Two of these, above and below, hold one robot section together, 33.5 mm apart. Datum: wheel axle, x across, y ahead.

- Two lifting motors fill x -54 to 34, up to y 44.75. M2.5 threads: x -44, -20, 0, 24 at y 4 and 36. They need air.
- A steering motor, 33.5 wide, starts at y 80.25 and stands taller than the gap. Bars beside it have M3 threads at x ±20.75, y 97 and 113.
- Spacers: M3 at x ±18, y 56.
- Wheel carriers: M3 at (40, 30), (57, 30), (-62.5, 28.5) and (-62.5, 37.5).
- Motor leads pass at (0, 67) in a grommet for a 15 mm hole.

Yoke arms sweep outside the lifting motors up to y 22. Lifting sends 15 N m along the section. Some sections are mirrored left to right. Damp; 50 a year.

The plate ties four kinds of neighbour into one stiff section, and all of them meet it on a flat face. It is laser-cut from 2.5 mm 5052 and anodised black, with no bends.

The pair works as a deep beam. With 36 mm between their middles, 15 N m becomes 417 N in each plate. The weakest place is the two fingers beside the steering motor: 6 mm of metal beside each hole, 30 mm² together, so 14 MPa.

The notch between the fingers is 34.2 mm wide, because the steering motor stands through the plates. Wings reach out to the wheel carriers. They start at y 24, which clears the swinging arms by 2 mm.

Two 30 × 16 mm slots let air reach the lifting motors. Corners have 3 mm radii. Every hole goes straight through without a countersink, so the same piece turned over serves the mirrored sections.

CAD program (FreeCAD, mm):

```python
"""Link plate."""

import FreeCAD as App
import Part
from FreeCAD import Vector

LINK = 125  # axle to yaw axis
CLEAR = {2: 2.2, 2.5: 2.9, 3: 3.4, 4: 4.3}
SHEET = 2.5
SERVO_W = 33.5
SERVO_D = 44
SERVO_TAIL = 44.75
SERVO_R = 3
SERVO_HOLES_ALONG = (4, 36)
SERVO_HOLES_ACROSS = 12
HORN_H = 2.5
YOKE_JOINT = SERVO_TAIL  # yaw axis to the face where the two yokes meet
YOKE_DEPTH = LINK - YOKE_JOINT  # axle to that face
PITCH_OFFSET = 10  # the pitch servos sit this far toward the free wheel
ARM_DRIVEN = SERVO_D + HORN_H - PITCH_OFFSET  # centre plane to the inside of each arm
ARM_FREE = SERVO_D + HORN_H + PITCH_OFFSET
CHEEK_T = 8
CHEEK_X = (SERVO_W + CHEEK_T) / 2
CHEEK_EDGE_HOLES = (12, 28)  # behind the yaw axis
SPACER_X = 18
SPACER_Y = 56
LINK_BOLTS = [(s * x, y) for x, y in ((SPACER_X, SPACER_Y), (CHEEK_X, LINK - CHEEK_EDGE_HOLES[1])) for s in (-1, 1)]
FINGER_BOLTS = [(s * CHEEK_X, LINK - CHEEK_EDGE_HOLES[0]) for s in (-1, 1)]
PITCH_SERVO_X = (-PITCH_OFFSET - SERVO_D / 2, -PITCH_OFFSET + SERVO_D / 2)
PITCH_SERVO_BOLTS = [(x + s * SERVO_HOLES_ACROSS, y) for y in SERVO_HOLES_ALONG for x in PITCH_SERVO_X for s in (-1, 1)]
PLATE_W, PLATE_END, NOTCH_W = 53, 119, SERVO_W + 0.7
LEAD_Y = 67
FREE_INNER = 78
BEARING_GAP = 7
CASE_DRIVEN, CASE_FREE = ARM_DRIVEN - HORN_H, ARM_FREE - HORN_H  # centre plane to the face of each pitch servo
CARRIER_Y, WING_EDGE = 24, 5  # ahead of the axle, where the arms don't swing; the plates' wings reach so far past their screws
BLOCK_T = 12
BLOCK_EDGE_HOLES = (6, 23)
BLOCK_Y = CARRIER_Y + BLOCK_T / 2
CARRIER_T = FREE_INNER - BEARING_GAP - CASE_FREE
CARRIER_FOOT = 18
CARRIER_EDGE_HOLES = (28.5, 37.5)
BLOCK_BOLTS, CARRIER_BOLTS = [(CASE_DRIVEN + x, BLOCK_Y) for x in BLOCK_EDGE_HOLES], [(-CASE_FREE - CARRIER_T / 2, y) for y in CARRIER_EDGE_HOLES]
GROMMET_HOLE = 15


def hole(x, y, diameter):
    return Part.makeCylinder(diameter / 2, SHEET + 2, Vector(x, y, -1))


def slot(x, y, length, width):
    r = width / 2
    flat = length / 2 - r
    a, b = Vector(x - flat, y - r, -1), Vector(x + flat, y - r, -1)
    c, d = Vector(x + flat, y + r, -1), Vector(x - flat, y + r, -1)
    wire = Part.Wire([
        Part.LineSegment(a, b).toShape(),
        Part.Arc(b, Vector(x + length / 2, y, -1), c).toShape(),
        Part.LineSegment(c, d).toShape(),
        Part.Arc(d, Vector(x - length / 2, y, -1), a).toShape(),
    ])
    return Part.Face(wire).extrude(Vector(0, 0, SHEET + 2))


def link_plate():
    """Its two wings hold the carriers of the wheels."""
    left, right, half, notch = -CASE_FREE, CASE_DRIVEN, PLATE_W / 2, NOTCH_W / 2
    root, left_tip, right_tip = YOKE_DEPTH - 1.25, CARRIER_BOLTS[0][0] - WING_EDGE, BLOCK_BOLTS[1][0] + WING_EDGE
    points = [(left, -3), (right, -3), (right, CARRIER_Y), (right_tip, CARRIER_Y), (right_tip, CARRIER_Y + BLOCK_T), (right, SERVO_TAIL), (half, LEAD_Y),
              (half, PLATE_END), (notch, PLATE_END), (notch, root), (-notch, root), (-notch, PLATE_END), (-half, PLATE_END),
              (-half, LEAD_Y), (left_tip, CARRIER_Y + CARRIER_FOOT), (left_tip, CARRIER_Y), (left, CARRIER_Y)]
    outline = Part.makePolygon([Vector(x, y, 0) for x, y in points + points[:1]])
    plate = Part.Face(outline).extrude(Vector(0, 0, SHEET))
    corners = [e for e in plate.Edges if abs(e.Vertexes[0].Z - e.Vertexes[1].Z) > SHEET / 2]
    plate = plate.makeFillet(SERVO_R, corners)

    cuts = [hole(x, y, CLEAR[2.5]) for x, y in PITCH_SERVO_BOLTS]
    cuts += [hole(x, y, CLEAR[3]) for x, y in LINK_BOLTS + FINGER_BOLTS + BLOCK_BOLTS + CARRIER_BOLTS]
    cuts.append(hole(0, LEAD_Y, GROMMET_HOLE))
    cuts += [slot(x, sum(SERVO_HOLES_ALONG) / 2, 30, 16) for x in PITCH_SERVO_X]  # lets air to the servo cases
    return plate.cut(cuts)


result = link_plate()
Part.show(result)
```
